- Turns a crank's rotation into the straight stroke of a cold head's displacers.
- Datum: the crank axis where it crosses the vertical rod axis; the part's middle moves 12.5 mm either side of it.
- Crank roller: 19 mm across, 6 mm wide, on a 12.5 mm throw, centred on the rod axis. The crank's web, 36 mm across, starts 5.5 mm from the rod axis, on the motor side.
- Bushes for an 8 mm rod, in PTFE that closes in when warm: from −51.2 to −35.2 mm and from 41 to 57 mm.
- Displacer: 8 mm socket, 4 mm cross pin 100.5 mm above the part's middle; the rod needs 5 mm more beyond it.
- Guide post: 8.05 mm, parallel to the rod, 14 mm away on the side opposite the motor, up to 6 mm above datum. It must stop the part from turning.
- Room: a 70 mm well centred 14 mm toward the motor, from −32 to 36 mm. The lower guide is closed at −78 mm and must not trap gas.
- 150 N, 72 cycles a minute, 10,000 hours, dry helium; 300 a year.

Rods, slot and jaws in one piece can't work loose over 43 million cycles. Milled from solid, a part 168 mm long and 56 mm wide would be mostly chips, so it is investment cast in 42CrMo4, then milled, nitrided and ground.

The slot is 19.05 mm high, so the roller touches one side at a time. It needs 25 + 19 = 44 mm of length and has 46. Contact pressure at 150 N is about 310 MPa, which the nitrided face bears. The bars above and below are 8 mm high and 9 mm thick; as a simple beam one sees 18 MPa.

At mid-stroke the force acts 12.5 mm off the rod. The bushes take that as 150 × 12.5 / 92 = 20 N each. The rod is ground to 7.9 mm.

Two jaws, 8.15 mm apart, embrace the post with 0.1 mm of play. A flat on the lower rod vents the closed guide.

The model, in OpenSCAD:

```openscad
// Yoke. The origin is the part's middle, on the rod axis, and moves 12.5 mm either side of the crank axis.
// Z points to the displacer, X to the motor.

$fn = 96;
eps = 0.01;

PLAY = 0.05;
AXIS_Z = 86;
CASE_TOP = 44;
GUIDE_D = 8;
SPIGOT_L = 8;
THROW = 12.5;
CAM_LEAD = 30;
CRANK_AT = [-THROW * cos(CAM_LEAD), THROW * sin(CAM_LEAD)];
RISE = THROW + CRANK_AT[0];  // of the part from the bottom of its stroke, at this crank angle
DRIVE_BEARING = [6, 10.2, 19, 6];
YOKE_W = 56;
YOKE_H = 35;
YOKE_T = 9;
SLOT_L = 46;
ROD_D = 8;
ROD_DOWN = 62.5;
ROD_GROUND = ROD_D - 2 * PLAY;  // PTFE bushes close in as they warm
// the yoke's jaws on the guide post
JAW_W = 15;
JAW_H = 7;
JAW_ROOT = -9;
JAW_END = -17;
JAW_GAP = GUIDE_D + 0.15;
JAW_FILLET = 0.8;
PLATE_Z = AXIS_Z + CASE_TOP;
PLATE_T = 30;
BORE_1 = 45;
END_GAP = 1;
WARM_Z = PLATE_Z + PLATE_T;
CAP_Z = WARM_Z + SPIGOT_L + END_GAP + RISE;
CAP_BAND = 10;
PIN_D = 4;
YOKE_Z = AXIS_Z - THROW + RISE;
ROD_UP = CAP_Z + CAP_BAND - YOKE_Z;
ROD_PIN = CAP_Z + CAP_BAND / 2 - YOKE_Z;

module rod(d, start, end, c) {
    rotate_extrude()
        polygon([
            [0, start], [d / 2 - c, start], [d / 2, start + c],
            [d / 2, end - c], [d / 2 - c, end], [0, end]
        ]);
}

module cross_hole(d, z) {
    translate([0, 0, z])
        rotate([0, 90, 0])
            cylinder(d = d, h = BORE_1 + 1, center = true);
}

module plate() {
    rotate([90, 0, 90])
        linear_extrude(YOKE_T, center = true)
            offset(r = 11)
                square([YOKE_W - 22, YOKE_H - 22], center = true);
}

module slot() {
    h = DRIVE_BEARING[2] + PLAY;
    rotate([90, 0, 90])
        linear_extrude(2 * YOKE_T, center = true)
            hull()
                for (s = [-1, 1])
                    translate([s * (SLOT_L - h) / 2, 0])
                        circle(d = h);
}

// Jaw outline from its base line to height h, filleted into the yoke's face
module jaw_profile(h) {
    r = JAW_FILLET;
    steps = 24;
    polygon(concat(
        [[0, 0], [JAW_END, 0], [JAW_END, h]],
        [for (i = [0:steps])
            let (a = -90 + 90 * i / steps)
            [-YOKE_T / 2 - r + r * cos(a), h + r + r * sin(a)]],
        [[0, h + r]]
    ));
}

module jaws() {
    translate([0, 0, -YOKE_H / 2])
        difference() {
            intersection() {
                rotate([90, 0, 0])
                    linear_extrude(JAW_W + 4, center = true)
                        jaw_profile(JAW_H);
                translate([0, 0, -1])
                    linear_extrude(JAW_H + 3)
                        union() {
                            jaw_profile(JAW_W / 2);
                            mirror([0, 1]) jaw_profile(JAW_W / 2);
                        }
            }
            translate([JAW_END - 1, -JAW_GAP / 2, -1])
                cube([JAW_ROOT - JAW_END + 1, JAW_GAP, JAW_H + 2]);
        }
}

difference() {
    union() {
        difference() {
            union() {
                rod(ROD_GROUND, -ROD_DOWN, ROD_UP, 0.6);
                plate();
            }
            slot();
        }
        jaws();
    }
    // a flat vents the room under the guide rod
    translate([ROD_D / 2 - 0.8, -ROD_D / 2, -YOKE_H / 2 - 1 - ROD_DOWN])
        cube([2, ROD_D, ROD_DOWN]);
    cross_hole(PIN_D, ROD_PIN);
}
```
